A tool magazine hangs on an arm at the end of a router's gantry beam. This piece joins the arm to the beam's end.

Positions are from the centre of the beam's end face:
- The face is 200 mm deep and 250 mm high, with four M10 threads 45 mm in front and 75 mm behind, 70 mm below and 90 mm above. A 30 mm cable hole is 35 mm behind.
- The arm, an 80 x 40 mm steel tube lying flat, starts 55 mm in front and 139 mm below. A 10 mm rib rises from it, 80 mm in front, to 120 mm above the centre.
- The magazine weighs up to 80 kg. Its centre of mass is 433 mm in front and 190 mm below. The gantry brakes at 7.3 m/s².
- The magazine must come off as a unit.
- Yearly number: 120.

The arm reaches below the beam's underside, so the joint needs a plate that reaches below it. S235, 12 mm thick, is cut by laser to 210 x 290 mm. It is level with the beam's top, which gives the rib a full-height seat, and goes 40 mm below its underside. That leaves 6 mm under the arm for a weld.

Four 11 mm holes take M10 screws, so arm and magazine come off together. Weight and braking turn the joint with 785 N x 0.448 m + 584 N x 0.2 m = 468 N m. With the screws 100 mm from their centre, each takes 1.2 kN, and about 1.4 kN with the direct load. Friction under a tightened M10 holds about three times that.

The 30 mm hole continues the beam's cable way.

The part in build123d (millimetres):

```python
"""Arm root.

The origin is the centre of the beam's end face; x points behind, y up and z away from the beam.
"""

import functools
import itertools
from collections import namedtuple
from build123d import *

Tube = namedtuple("Tube", "w h wall")
Screws = namedtuple("Screws", "name kind d length seats")
CLEARANCE = {3: 3.4, 4: 4.5, 5: 5.5, 6: 6.6, 8: 9, 10: 11}
COUNTERBORE = {5: 10, 6: 11, 8: 14, 10: 18}
CAP = "ISO4762"
SEMS = "ISO10644"
WASHER = {6: 18, 8: 16}
BEAM_Y, BEAM_Z, BEAM_L, BEAM, BEAM_END_T = 1300, 1115, 2380, Tube(200, 250, 8), 12
ROOT_DROP = 40
UP, DOWN, FAR, NEAR, BACK, FRONT = (Vector(v) for v in ((0, 0, 1), (0, 0, -1), (1, 0, 0), (-1, 0, 0), (0, 1, 0), (0, -1, 0)))
CUT = Mode.SUBTRACT


def lay(x, y, z, way=UP, across=None):
    """A place whose z axis points along way."""
    return Location(Plane((x, y, z), x_dir=across or (BACK if abs(way.X) > 0.9 else FAR), z_dir=way))


def spots(xs, ys, zs, way=UP):
    return [lay(*p, way) for p in itertools.product(*(v if isinstance(v, (list, tuple)) else [v] for v in (xs, ys, zs)))]


def on(frames, places):
    return [frame * at for frame in frames for at in places]


def piece(make):
    """Builds a piece once and gives it its name."""

    @functools.cache
    @functools.wraps(make)
    def named():
        part = make()
        part.label = make.__name__[5:].replace("_", " ").capitalize()
        return part

    return named


def disc(d, z0, z1, at=(Location(),), mode=Mode.ADD):
    with Locations(*[place * Pos(0, 0, (z0 + z1) / 2) for place in at]):
        Cylinder(d / 2, abs(z1 - z0), mode=mode)


def bore(d, z0, z1, at=(Location(),)):
    disc(d, z0, z1, at, CUT)


def rounded(w, h, radius, at=(0, 0), plane=Plane.XY):
    with BuildSketch(plane) as sketch:
        with Locations(at):
            RectangleRounded(w, h, radius)
    return sketch.sketch


def seen(at, places):
    """Places of the machine, as the piece that lies at `at` sees them."""
    return [at.inverse() * place for place in places]


def clearance(at, *sets, sunk=0):
    """Clearance holes for sets of screws, counterbored if sunk gives room above the heads' seats."""
    for screws in sets:
        bore(CLEARANCE[screws.d], -screws.length, 0.5, seen(at, screws.seats))
        if sunk:
            bore(WASHER[screws.d] + 2 if screws.kind == SEMS else COUNTERBORE[screws.d], 0, sunk, seen(at, screws.seats))


BEAM_MIDDLE = BEAM_Y + BEAM.w / 2
BEAM_END = BEAM_L / 2 + BEAM_END_T
ARM_ROOT = lay(BEAM_END, BEAM_MIDDLE, BEAM_Z, FAR)
ROOT_SCREWS = Screws("Arm screw", CAP, 10, 25, on([ARM_ROOT], spots((-45, 75), (-70, 90), BEAM_END_T)))


@piece
def make_arm_root():
    with BuildPart() as part:
        extrude(rounded(BEAM.w + 10, BEAM.h + ROOT_DROP, 8, (-5, -ROOT_DROP / 2)), BEAM_END_T)
        clearance(ARM_ROOT, ROOT_SCREWS)
        bore(30, 0, BEAM_END_T, [Pos(35, 0)])
    return part.part


result = make_arm_root()
```
